This part closes the front of a robot's last wrist joint. It has to hold the bearing's outer ring and carry the shaft seal.

Datum is the front face of the crossed roller bearing, 35 x 60 x 10 mm, whose split outer ring may be up to 0.1 mm thin. It sits in a housing 76 mm across, whose rim stands 1.7 mm in front of the datum. Six M3 screws pass through that housing on a 69 mm circle, the first at 30 degrees.

The tool shaft is 42 mm thick up to 1.2 mm in front of the datum, then 50 mm. The seal is 50 x 58 x 4, with a conductive lip that earths the tool through this part. Tools begin 15.2 mm in front of the datum. The shaft has a zero mark at -60 degrees, which needs a partner.

The tool brings 40 N m of tilting at worst. Powder and air jets outside. We need 200 yearly.

Everything here is round and shares one axis, so the cap is turned from 6061-T6 tube, drilled, and anodised black. The seal's seat and the spigot's end face are masked and stay bare: anodising insulates, and the tool's earth runs through both to the bearing and its housing.

A spigot 59.97 mm across enters the housing and presses on the bearing's outer ring. It is 2 mm long against a rim of 1.7, so 0.3 mm stays open under the flange. Even with a ring 0.1 mm thin, the screws clamp the bearing and never just the housing. Liquid flange sealant must fill the gap, round the screws too, or powder gets in; the spigot's end face is kept free of it.

Tilting of 40 N m across 60 mm is about 670 N on one side. Six M3 screws, at roughly 2 kN each, hold that easily.

The seal sits flush in a 58 mm seat, 4 mm deep. Behind it the bore is 51.5 mm, which clears the turning shaft by 0.75. The cap ends 7.2 mm in front of the bearing, which leaves room for the screw heads below the tool.

A radial groove 3 mm wide and 0.8 deep at -60 degrees is the zero mark. It falls midway between two screws.

CAD program (CadQuery, mm):

```python
"""Seal cap. Its front looks along +z; the bearing's front face, the brief's datum, lies at z = 90.8."""

import cadquery as cq

FIT = 0.03  # play of a pilot, taken off the spigot
CLEAR = {3: 3.4, 4: 4.5, 5: 5.5, 6: 6.6, 8: 9, 10: 11, 12: 13.5, 16: 18}

NOTCH = 3

CUP_LOW = -21.3
CROSSED_ROLLER = (35, 60, 10)
FLANGE_SEAT = 55.5  # z of the joint's gear seat, counted from the wrist's bend axis
TILT_SEAL = 4
NOSE_D = 76
RETAINER = 4
ROLLER_Z = FLANGE_SEAT - CUP_LOW + RETAINER
ROLLER_TOP = ROLLER_Z + CROSSED_ROLLER[2]
SEAL_CAP_TOP, FLANGE_NOTCH_TURN, CAP_SPIGOT = ROLLER_TOP + 7.2, -60, 2

spigot_r = (CROSSED_ROLLER[1] - FIT) / 2
nose_r = NOSE_D / 2
flange_z = ROLLER_TOP + CAP_SPIGOT
SEAL_CAP_PROFILE = [
    (51.5 / 2, ROLLER_TOP),
    (spigot_r - 0.3, ROLLER_TOP),
    (spigot_r, ROLLER_TOP + 0.3),
    (spigot_r, flange_z),
    (nose_r - 0.8, flange_z),
    (nose_r, flange_z + 0.8),
    (nose_r, SEAL_CAP_TOP - 0.5),
    (nose_r - 0.5, SEAL_CAP_TOP),
    (58 / 2 + 0.3, SEAL_CAP_TOP),
    (58 / 2, SEAL_CAP_TOP - 0.3),
    (58 / 2, SEAL_CAP_TOP - TILT_SEAL),
    (51.5 / 2, SEAL_CAP_TOP - TILT_SEAL),
]

piece = cq.Workplane("XZ").polyline(SEAL_CAP_PROFILE).close().revolve(360, (0, 0), (0, 1))

# screw holes
top = cq.Workplane("XY", origin=(0, 0, SEAL_CAP_TOP))
piece = piece.copyWorkplane(top).polarArray(69 / 2, 30, 360, 6).hole(CLEAR[3], 6)

# A notch in a rim. At an axis's zero one blade lies in the notches of both its links.
root = 31
zero_notch = (
    cq.Workplane("XY", origin=(0, 0, SEAL_CAP_TOP))
    .transformed(rotate=(0, 0, FLANGE_NOTCH_TURN))
    .center(root + (6 + NOTCH / 2) / 2, 0)
    .slot2D(6 + NOTCH / 2, NOTCH)
    .extrude(-0.8)
)

result = piece.cut(zero_notch)
```
